Three status lamps sit inside a power supply and have to be seen at its front. Bring their light out.

Take the front face of the steel front plate as datum, at the middle lamp. The lamps are in a column at 5.4 mm pitch. The card that carries them ends 11 mm behind the datum. The plate is 1 mm thick and has a 3.2 mm hole for each lamp. Ahead of it is a hollow 4.4 mm deep, then the panel's 1.6 mm wall with three more 3.2 mm holes; its outer face is 6 mm from the datum. In the hollow you have 6 mm of width and 25 of height, centred on the lamps.

The panel is screwed on after your piece goes in. We build 200,000 a year, and the work time for this item should be close to nothing.

Three loose rods would each need holding, so I join them in one moulding of clear polycarbonate. Each rod is 3 mm in diameter, with 1 degree of draft from the middle toward both ends. It runs from 10 mm behind the plate's face to 6 mm ahead, flush with the panel.

The rods need that length behind the plate. If they reached only 5 mm back, they would stop 6 mm short of the card. With flat lamps flush with the card's end, a dark lamp's rod would then take in about 30% as much light as its lit neighbour's: (6² / (6² + 5.4²))² = 0.31. At 10 mm they leave 1 mm to the card. So close, the rod's width counts: its end, 1.33 mm in radius, takes in 1.33² / (1² + 1.33²) = 64% of its own lamp's light and about 1.33² × 1² / (1² + 5.4²)² = 0.2% of a neighbour's. The share falls to about 0.3%.

A bar 1.6 mm thick and 4.4 wide joins the rods and lies on the plate. Two 2 mm feet on the bar, beyond the outer rods, stand 4.4 mm high and meet the inside of the panel. Screwing the panel on therefore traps the piece, with no glue, clip or screw of its own.

The rods stand 2.4 mm apart. Some light will cross through the bar; I keep it thin and accept the rest. The mould parts at the bar's rear face, so both halves pull straight and need no slides.

The part in OpenSCAD (millimetres):

```openscad
// Light pipe. Three rods on a bar that is caught between front plate and panel; z = 0 is the plate's front face.
// z points forward, out of the panel: "front" below holds the rods' ends behind the plate, "back" those ahead of it.

$fn = 96;

HEIGHT = 40.8;
LENGTH = 265;
MIDDLE = HEIGHT / 2;
PANEL_DEEP = 6;
PANEL_WALL = 1.6;
DRAFT = 1;
LAMP_Z = [for (k = [1, 0, -1]) MIDDLE + 5.4 * k];
PIPE_D = 3;
PIPE_Y = 255;  // the rods' rear ends, 1 mm ahead of the lamps' card
PIPE_BAR = 1.6;
PIPE_BAR_W = 4.4;
FILLET = 0.3;
FILLET_STEPS = 12;
eps = 0.01;

rods = [for (z = LAMP_Z) [0, z - MIDDLE]];
lamp_span = LAMP_Z[0] - LAMP_Z[2];

// radius at height h of a drafted pin that starts with radius r
function drafted(r, h) = r - h * tan(DRAFT);

// the fillets run round the rods and feet where they leave the bar
module pin(r, h) {
    fillet_x = drafted(r, PIPE_BAR + FILLET) + FILLET / cos(DRAFT);
    rotate_extrude()
        polygon(concat(
            [[0, 0], [r, 0]],
            [for (i = [0 : FILLET_STEPS])
                let (a = 270 - i * (90 - DRAFT) / FILLET_STEPS)
                [fillet_x + FILLET * cos(a), PIPE_BAR + FILLET * (1 + sin(a))]],
            [[drafted(r, h), h], [0, h]]
        ));
}

module front() {
    depth = LENGTH - PIPE_Y;
    for (p = rods)
        translate([p[0], p[1], -depth])
            cylinder(h = depth + eps, r1 = drafted(PIPE_D / 2, depth), r2 = drafted(PIPE_D / 2, -eps));
}

module back() {
    for (p = rods)
        translate(p)
            pin(PIPE_D / 2, PANEL_DEEP);
}

module bar() {
    hull()
        for (side = [-1, 1])
            translate([0, side * (lamp_span + 6) / 2, 0])
                cylinder(h = PIPE_BAR, r1 = PIPE_BAR_W / 2, r2 = drafted(PIPE_BAR_W / 2, PIPE_BAR));
}

// two feet, which bear on the panel
module feet() {
    for (side = [-1, 1])
        translate([0, side * (lamp_span + 6.4) / 2, 0])
            pin(1, PANEL_DEEP - PANEL_WALL);
}

union() {
    bar();
    back();
    front();
    feet();
}
```
